This shaft holds the work in a small manual indexing head. It turns by hand, then is clamped for the cut.

Positions are from its tail end:
- 0 to 9 mm: index plate, 11.99 mm bore, 3 mm keyway 1.4 mm deep, for a 3 x 3 x 8 key. A 1 mm lip in the plate, with a 9 mm hole, is clamped to the tail face by an M6 screw reaching 8 mm in.
- 9.5 to 29 and 51 to 70.5 mm: bronze bearings, 12 mm bore.
- 33 mm: an M4 set screw with a 90° cone point, its tip 5 mm from the axis.
- 38.5 to 50.5 mm: clamp collar, 12.02 mm bore.
- Nose: ER11 collet (ISO 15488) and an M13 x 0.75 nut 12 mm long. Work up to 7 mm.

Loads are 150 N at the nose and 3 N m. Tightening the nut must not load the index plate. The shaft must draw out forwards. 100 a year.

The shank must stay round and hard under bearings and clamp, while the nose needs sound threads. 20MnCr5 is turned, case-hardened with both threaded ends masked, then ground to 11.98 mm, which leaves 0.02 mm in the bearings.

The nose follows the standard: an 11 mm mouth, 8° a side, running into a 7.2 mm bore that ends 28 mm deep. Total length is 90 mm.

Between front bearing and thread are two flats, 10 mm across and 6 mm long. A spanner there takes the nut's tightening torque. Bending is worst where the bore ends, inside the front bearing: 150 N x 28 mm on about 147 mm³, or 29 MPa.

The keyseat is 1.8 mm deep and open at the tail, so the key slides out and the shaft can leave forwards. It keeps 1.2 mm of wall over the M6 thread. A 60° centre round that thread, 6.8 mm wide, stays inside the clamped face. A 90° dimple at 33 mm takes the set screw.

The model, in CadQuery:

```python
"""Spindle."""

from math import radians, tan
import cadquery as cq

EDGE = 0.3  # edge break
FIT = 0.02
PITCH = {3: 0.5, 4: 0.7, 5: 0.8, 6: 1, 13: 0.75}
END_TAP = (6, 11, 14.5)
UPRIGHT_T = 18
FLANGE_T = 1
RING_T = 8
DIMPLE_DEPTH = 1.5
RING_X = UPRIGHT_T + FLANGE_T
PLATE_X = -11
LIP_T = 1
SHANK_D, SHANK_L = 12, 80
NOSE_D, NOSE_L, MOUTH_D, CONE_ANGLE = 13, 10, 11, 8  # M13 x 0.75
BORE_D, BORE_DEPTH = 7.2, 28
NECK_D, NECK_L = 11.6, 2
FLATS_AF, FLATS_L, FLATS_Z = 10, 6, 74.5
KEY_W = 3
KEY_L = 8
KEY_Z = 3.2
KEY_SEAT = 1.8
CENTRE_D = 6.8  # 60 degree centre round the end thread
SPINDLE_L = SHANK_L + NOSE_L
SPINDLE_X = PLATE_X + LIP_T
DIMPLE_Z = RING_X + RING_T / 2 - SPINDLE_X
TAPER = tan(radians(CONE_ANGLE))
CONE_L = (MOUTH_D - BORE_D) / 2 / TAPER


def turned(outline):
    """An outline of (radius, z), closed to the axis and revolved."""
    points = [(0, outline[0][1]), *outline, (0, outline[-1][1])]
    return cq.Workplane("XZ").polyline(points).close().revolve(360, (0, 0, 0), (0, 1, 0))


def land(d, start, end, first=EDGE, last=EDGE):
    """Outline of one diameter, with a chamfer at its first and last edge."""
    r = d / 2
    return list(dict.fromkeys([(r - first, start), (r, start + first), (r, end - last), (r - last, end)]))


def tapped(d, depth, drilled):
    """A blind thread and its tap drill, up from z = 0."""
    core = (d - PITCH[d]) / 2
    return turned([(d / 2, 0), (d / 2, depth), (core, depth), (core, drilled)])


SPINDLE_OUTLINE = (land(SHANK_D - FIT, 0, SHANK_L - NECK_L, EDGE, 0) + land(NECK_D, SHANK_L - NECK_L, SHANK_L, 0, 0)
                   + land(NOSE_D, SHANK_L, SPINDLE_L, 0, 0.5))

# ER11 cone
collet_bore = turned([(BORE_D / 2, -BORE_DEPTH), (BORE_D / 2, -CONE_L), (MOUTH_D / 2, 0)]).translate((0, 0, SPINDLE_L))

centre = cq.Solid.makeCone(CENTRE_D / 2, 0, CENTRE_D / 2 / tan(radians(30)))

# open at the tail, so that the spindle draws out of the built head
key_slot = (
    cq.Workplane("XZ", origin=(0, SHANK_D / 2 - KEY_SEAT, 0))
    .slot2D(KEY_L + 2 * KEY_Z, KEY_W, 90)
    .extrude(-KEY_SEAT)
)

dimple = cq.Solid.makeCone(
    DIMPLE_DEPTH, 0, DIMPLE_DEPTH, cq.Vector(0, SHANK_D / 2, DIMPLE_Z), cq.Vector(0, -1, 0)
)

# spanner flats
flats_y = (FLATS_AF + SHANK_D) / 2
flats = (
    cq.Workplane("XY", origin=(0, 0, FLATS_Z))
    .pushPoints([(0, -flats_y), (0, flats_y)])
    .box(SHANK_D, SHANK_D, FLATS_L)
)

result = (
    turned(SPINDLE_OUTLINE)
    .cut(collet_bore)
    .cut(tapped(*END_TAP))
    .cut(cq.Workplane(obj=centre))
    .cut(key_slot)
    .cut(cq.Workplane(obj=dimple))
    .cut(flats)
)
```
